Hot vapour leaves a vaporizer through a bulkhead fitting in its painted sheet wall. The fitting runs at up to 200 °C and must not touch the wall. One insulator is wanted that serves on both faces of the wall.

- Wall: 1.5 mm steel, hole 16.3 mm.
- Fitting: M12 thread, 14 mm long behind a hexagon of 16 mm across flats.
- Its lock nut is 3 mm thick and also 16 mm across flats.
- The insulators must keep the fitting central in the hole and bear the nut's clamping.
- Heat into the wall: under 2 W through each insulator, with the wall at 40 °C.

Two go into each vaporizer, so 80 are needed a year.

The thread sets the thickness. Of its 14 mm, nut and wall take 4.5, which leaves 9.5 for two insulators. I make each flange 3 mm thick, so the nut still has full thread.

PEEK can be used to about 250 °C and conducts about 0.25 W/mK. It softens above about 143 °C, so the nut must be checked after the first heating. Through the 103 mm² under the hexagon, 0.25 x 103e-6 / 0.003 x 160 K gives 1.4 W.

The flange is 22 mm across, wider than the hexagon's 18.5 mm corners, so no metal corner reaches the paint. A 16 mm spigot centres it in the 16.3 mm hole. The spigot is 0.7 mm long: two of them meet with 0.1 mm to spare in the 1.5 mm wall, so the flanges clamp on the sheet and not on each other. The bore is 12.3 mm.

Every face is round, so it's turned from rod.

CAD program (build123d, mm):

```python
"""Thermal bush."""

from build123d import *

ADD = Mode.ADD
BULKHEAD_HOLE = 12.3
GLAND_HOLE = 16.3
BUSH_D = 22
BUSH_T = 3
BUSH_SPIGOT = 0.7
PLANES = {"X": Plane.YZ, "Y": Plane.XZ, "Z": Plane.XY}


def plane_of(axis):
    return PLANES[axis] if isinstance(axis, str) else Plane(axis)


def outline(corners):
    """A polygon; a third number rounds that corner, or chamfers it if negative."""
    with BuildSketch() as sketch:
        Polygon(*[corner[:2] for corner in corners], align=None)
        for x, y, size in (corner for corner in corners if len(corner) == 3):
            (fillet if size > 0 else chamfer)(sketch.vertices().sort_by_distance((x, y, 0))[0], abs(size))
    return sketch.sketch


def turned(profile, axis="Z", mode=ADD):
    """A profile of (radius, length) revolved about X, Z or the z axis of a place."""
    plane = plane_of(axis)
    revolve(Plane(plane.origin, plane.x_dir, -plane.y_dir) * outline(profile), Axis(plane.origin, plane.z_dir), mode=mode)


def sleeve(outside, bore, start, end, axis="Z", mode=ADD):
    turned([(bore / 2, start), (outside / 2, start), (outside / 2, end), (bore / 2, end)], axis, mode)


with BuildPart() as bush:
    sleeve(BUSH_D, BULKHEAD_HOLE, 0, BUSH_T)
    sleeve(GLAND_HOLE - 0.3, BULKHEAD_HOLE, -BUSH_SPIGOT, 0)

result = bush.part
```
